A belt case on a robot's hand needs a seal under its cover, against coolant mist and hosing. The belt room is dry.

Datum is the rear pulley's axis. Seen from the cover's side, x runs right, toward the front pulley at 90 mm, and z runs up. The cover has a recess 1 mm deep, shaped as a slot of 41 mm radius round both axes; outside it the cover closes metal to metal.

These rooms must stay open: a slot of 21 mm radius round both axes; a circle of 31 mm radius round the rear one; a roller of 32 mm at (56, 9.2) that shifts −1 to +2 mm along a line leaning 12° from the z axis, its upper end toward the rear pulley; and its 17 mm wide slide, which runs 33.5 mm down that line to its screw. Two M4 screws pass at (45, ±30).

Fitters open the cover to change the belt. 1,200 a year.

The joint is flat and the pressure nil, so closed-cell foam with an adhesive back is enough. It stays on the cover while the fitter works on the belt. An O-ring would need a groove round an awkward path; foam is die-cut in one stroke.

I make it 1.5 mm thick. The recess leaves 1 mm, so it is squeezed by a third and the metal rim sets the stop.

The outside follows the recess with 0.2 mm of play. The inside follows the open rooms, with 1 mm round the roller and 0.5 mm beside the slide. That leaves 9.8 mm of foam round the rear circle and about 8 mm beyond the slide's end. The weak spot is the upper screw hole: only about 2.4 mm of foam separates it from the roller's room, so the die has to be sharp there and the strip handled with care.

The model, in build123d:

```python
"""Cover gasket."""

import math
from typing import NamedTuple
from build123d import *

CLEARANCE = {3: 3.4, 4: 4.5, 5: 5.5, 6: 6.6, 8: 9, 10: 11, 12: 13.5, 16: 17.5}
HEAD = {3: (5.5, 2.5), 4: (7, 3), 5: (8.5, 4), 6: (10, 5), 8: (13, 6), 10: (16, 8), 12: (18, 10), 16: (24, 14)}  # across, key
CASE_CENTRES = 90
CASE_Y = (-56, -72)
CASE_POCKET_R = 21
COVER_RIDGE = -89
COVER_SCREWS = (45, 30)
COVER_GASKET_R = 41
COVER_GASKET_T = 1.5
IDLER_AT, IDLER_TILT, IDLER_ARM, IDLER_TRAVEL = (56, 9.2), 12, 33.5, (-1, 2)  # x, z; the slide's slant; to its screw; it takes up 3.8 of the hand's belt
ROLLER_D = 32
IDLER_SLIDE_W = 17
A5_OUT_CIRCLE = 48
PY = (0, 1, 0)
PZ = (0, 0, 1)


def tapered_slot(plane, a, ra, b, rb):
    """The outline round two circles that lie on the plane's second axis, at a and b."""
    s = (ra - rb) / (b - a)
    c = math.sqrt(1 - s * s)
    p, q = (ra * c, a + ra * s), (rb * c, b + rb * s)
    p2, q2, way = (-p[0], p[1]), (-q[0], q[1]), math.copysign(1, b - a)
    edges = [Edge.make_line(p, q), Edge.make_three_point_arc(q, (0, b + way * rb), q2), Edge.make_line(q2, p2), Edge.make_three_point_arc(p2, (0, a - way * ra), p)]
    return Face(Wire(edges)).moved(plane.location)


class Holes(NamedTuple):
    """Holes that enter at points along way. thread: its length; sink: counterbore (diameter, depth); lead: chamfer."""
    at: list
    way: tuple
    d: float
    depth: float
    thread: float = 0
    through: bool = False
    sink: tuple = ()
    lead: float = 0
    pitch: float = 0
    flat: bool = False
    reamed: bool = False
    point: float = 140


def clear(at, way, size, depth, sink=0):
    return Holes(at, way, CLEARANCE[size], depth, through=True, sink=(HEAD[size][0] + (1 if size < 8 else 2), sink) if sink else ())


SCREW_ROOM_R = A5_OUT_CIRCLE / 2 + 7
IDLER_ON = Pos(*IDLER_AT) * Rot(0, 0, IDLER_TILT)  # on a sketch of the hand's x and z; the slide runs along its y


def idler_outlines(plane):
    """The room of the idler's roller, and the channel of its slide."""
    on, roller, slide = Plane(plane.location * IDLER_ON), ROLLER_D / 2 + 1, IDLER_SLIDE_W / 2 + 0.5
    return [tapered_slot(on, IDLER_TRAVEL[0], roller, IDLER_TRAVEL[1], roller), tapered_slot(on, -IDLER_ARM, slide, 0, slide)]


COVER_HOLES = clear([Vector(COVER_SCREWS[0], COVER_RIDGE, s * COVER_SCREWS[1]) for s in (1, -1)], PY, 4, CASE_Y[1] - COVER_RIDGE, 8)


def cover_gasket_face():
    """It lies flat: sketch coordinates are the hand's x and z, seen from the cover's side. The upper face takes the adhesive."""
    with BuildSketch() as sketch:
        with Locations((CASE_CENTRES / 2, 0)):
            SlotCenterToCenter(CASE_CENTRES, 2 * COVER_GASKET_R - 0.4)
            SlotCenterToCenter(CASE_CENTRES, 2 * CASE_POCKET_R, mode=Mode.SUBTRACT)
        Circle(SCREW_ROOM_R, mode=Mode.SUBTRACT)
        add(idler_outlines(Plane.XY), mode=Mode.SUBTRACT)
        with Locations(*((p.X, p.Z) for p in COVER_HOLES.at)):
            Circle(COVER_HOLES.d / 2, mode=Mode.SUBTRACT)
    return sketch.face()


with BuildPart() as gasket:
    extrude(cover_gasket_face(), COVER_GASKET_T, dir=PZ)

result = gasket.part
```
